When the right cabinet door of a plasma etcher is opened, a safety switch on the frame must cut the drives, so the door needs a part on its inner face that presses the switch's plunger when it is shut. The plunger is 8 mm across and moves square to the shut door; its free tip stands 11 from the door's inner face and has to be pushed in by 4, while the switch's body begins 20 from that face. The door is 1.5 mm sheet steel and turns on an axis in the plane of its outer face, 466.5 to the side of the plunger; one part is needed per machine, 12 a year.

The free tip is 11 from the door and must go in by 4, so the boss is 15 long. It then stops 5 short of the switch's body, and a door that is slammed doesn't strike the housing.

It is a plain solid cylinder, 16 across. That is twice the plunger's width, so the door may sit up to 4 off in any direction and the whole tip still meets steel. The swing itself needs hardly any of this. At first touch the door is open by 4 / 466.5 = 0.0086 rad, and the boss's end, 16.5 behind the hinge axis, slides only 0.14 sideways while it presses.

I turn it from S235 bar, which gives it two square ends: one to weld to the thin door, one flat for the plunger. It has no thread or adjusting screw, so nobody can shift the point at which the switch trips.

CAD program (CadQuery, mm):

```python
"""Door boss."""

import cadquery as cq

PANEL_BOSS_D = 16
DOOR_BOSS_L = 15

result = cq.Workplane("XY").circle(PANEL_BOSS_D / 2).extrude(DOOR_BOSS_L)
```
